This is the lower of two frame plates in a small quadcopter; nearly everything hangs from it. Datum: craft centre, x left, y aft, mm.

- Four arms, 4 mm thick, lie on it at 35° to the x axis. Their M3 bolts come from above and thread into it at (±58.4, ±43.9) and (±25.6, ±21).
- A second plate lies on the arms and shares the bending.
- Each arm brings 13 N upward at (±126, ±99).
- A power board hangs below on M3 threads, 30.5 mm square. Its heat arrives through pads of 22 x 8 at (0, ±19).
- A 6 W transmitter, 33 x 33, sits at (0, 68) on M2 screws, 25.5 square. All heat must reach the arms.
- M3 screws pass at (±35, -55), (±33.5, 58), (±6.5, -83), (±9.5, -68), and thread in at (±10, 90).
- Grommets for 12 mm holes in 2 mm sheet: (0, 43), (-19, -57).
- Width inside the shell, arm seats excepted: 79.5 at y = 0, 77 at y = 74, then a step in to 73.5 at y = 75.
- 200 a year.

The plate must be stiff, light and a good conductor, so it is 2 mm 6061-T6, drilled and routed. Two millimetres also suits the grommets.

Four stubs run 80 mm out from the centre under the arms, so both bolts of each arm lie on solid plate. Two rotors on one side bring 2 × 13 × 126 = 3,280 N mm to the centreline. With the second plate's mid-plane 6 mm away, that is 546 N in this plate. Two cross bars, 8 mm wide, would see 17 MPa if they carried it alone. The same bars lie exactly over the power board's pads and lead its heat outward.

Windows between the bars and at the flanks save mass; their 2.5 mm corners suit a router. No window lies under the transmitter.

Two millimetres would hold only four turns of M3, so the fourteen threaded places are 4.2 mm holes for steel press nuts. A narrow tongue reaches forward to y = -89, and another aft to 95.5, for the end fixings.

CAD program (build123d, mm):

```python
"""Main plate. Carries the arms, the power board, the camera, the radios and the hull, and leads the video transmitter's heat into the arms."""

import math
from build123d import *

QUADRANTS = [(-1, -1), (1, -1), (1, 1), (-1, 1)]  # front right, front left, rear left, rear right
SIDES = (-1, 1)
M3_CLEAR, M2_CLEAR = 3.2, 2.2
PRESS_NUT_HOLE = 4.2
ARM_ANGLE = 35
ROOT_BOLT_UV = (73, 2.5)
INNER_BOLT_UV = (33, 2.5)
ARM_EDGE, STUB_END, STUB_EDGE, STUB_FLARE = -8, 80, 11, (60, 16.6)
WINDOW_R = 2.5
PLATE_T = 2
STACK = 30.5  # the usual M3 board pattern
STACK_AT = [(sx * STACK / 2, sy * STACK / 2) for sx, sy in QUADRANTS]
HULL_SCREWS = [(s * x, y) for s in SIDES for x, y in ((35, -55), (33.5, 58))]
CAMERA_FOOT_SCREWS = [(s * 6.5, -83) for s in SIDES]
SOCKET_FOOT_SCREWS = [(s * 9.5, -68) for s in SIDES]
ANTENNA_FOOT_SCREWS = [(s * 10, 90) for s in SIDES]
TONGUE_END, PLATE_END, VIDEO_AT = -89, 95.5, (0, 68)
CENTRE_WINDOW, END_WINDOWS = [(6, -15), (15, -6), (15, 6), (6, 15)], [[(11, -23), (26, -37), (26, -46)], [(11, 23), (22, 33)]]  # left halves
SIDE_WINDOW_X, SIDE_WINDOW_ENDS, SIDE_WINDOW_L = 20.5, (35, 29.5), 17  # in the main and the top plate
HARNESS_HOLE, RISER_HOLE = (0, 43), (-19, -57)  # where leads pass the main plate
CABLE_HOLES = [HARNESS_HOLE, RISER_HOLE]
CABLE_HOLE_D = 12
VIDEO_PITCH = 25.5


def polar(u, v, sx=1, sy=1):
    """A point of an arm in the craft's plan."""
    c, s = math.cos(math.radians(ARM_ANGLE)), math.sin(math.radians(ARM_ANGLE))
    return sx * (u * c - v * s), sy * (u * s + v * c)


def both(half):
    """The corners of a symmetric outline from those of its left half."""
    return [*half, *((-c[0], *c[1:]) for c in reversed(half) if c[0])]


def outline(corners, inset=0.0):
    """A sketch through corners (x, y) or (x, y, radius), its sides moved in by inset."""
    points = [Vector(c[:2]) for c in corners]
    turn = math.copysign(1, sum(a.cross(b).Z for a, b in zip(points, points[1:] + points[:1])))
    bends = []
    for k, (p, c) in enumerate(zip(points, corners)):
        a, b = (p - points[k - 1]).normalized(), (points[(k + 1) % len(points)] - p).normalized()
        p += Vector(0, 0, turn).cross(a + b) * (inset / (1 + a.dot(b)))
        r = max(c[2] - inset * math.copysign(1, turn * a.cross(b).Z), 0.4) if c[2:] and c[2] else 0
        run = r * a.cross(b).length / (1 + a.dot(b))
        bends.append((p - a * run, p + b * run, a, r))
    with BuildSketch() as sketch:
        with BuildLine():
            for k, (start, end, heading, r) in enumerate(bends):
                Line(bends[k - 1][1], start)
                if r:
                    TangentArc(start, end, tangent=heading)
        make_face()
    face = sketch.face()
    return face if face.normal_at().Z > 0 else -face


def stub(sx, sy):
    """The corners of one stub, from the flank outward and back."""
    return [(*polar(u, v, sx, sy), r) for u, v, r in ((42.5, ARM_EDGE, 3), (STUB_END, ARM_EDGE, 1.5), (STUB_END, STUB_EDGE, 1.5), (*STUB_FLARE, 2))]


def on_arms(uv):
    return [polar(*uv, sx, sy) for sx, sy in QUADRANTS]


def window(corners):
    return outline([(*corner, WINDOW_R) for corner in corners])


def side_windows(end):
    return [window([(s * x, y * SIDE_WINDOW_L / 2) for x, y in ((SIDE_WINDOW_X, -1), (end, -1), (end, 1), (SIDE_WINDOW_X, 1))]) for s in SIDES]


edge = [(12, TONGUE_END, 3), (14.5, -70, 6), (39, -60, 4), *reversed(stub(1, -1)), *stub(1, 1)[:-1], (37.5, 47.3, 2), (37.5, 63, 4), (30, 72, 4), (18, 76, 4), (18, PLATE_END, 3)]
with BuildPart() as plate:
    with BuildSketch():
        add(outline(both(edge)))
        add([*(window(both(half)) for half in (CENTRE_WINDOW, *END_WINDOWS)), *side_windows(SIDE_WINDOW_ENDS[0])], mode=Mode.SUBTRACT)
    extrude(amount=PLATE_T)
    with Locations(*HULL_SCREWS, *CAMERA_FOOT_SCREWS, *SOCKET_FOOT_SCREWS):
        Hole(M3_CLEAR / 2)
    with Locations(*CABLE_HOLES):
        Hole(CABLE_HOLE_D / 2)
    with Locations(*on_arms(ROOT_BOLT_UV), *on_arms(INNER_BOLT_UV), *STACK_AT, *ANTENNA_FOOT_SCREWS):
        Hole(PRESS_NUT_HOLE / 2)
    with Locations(VIDEO_AT), GridLocations(VIDEO_PITCH, VIDEO_PITCH, 2, 2):
        Hole(M2_CLEAR / 2)

result = plate.part
```
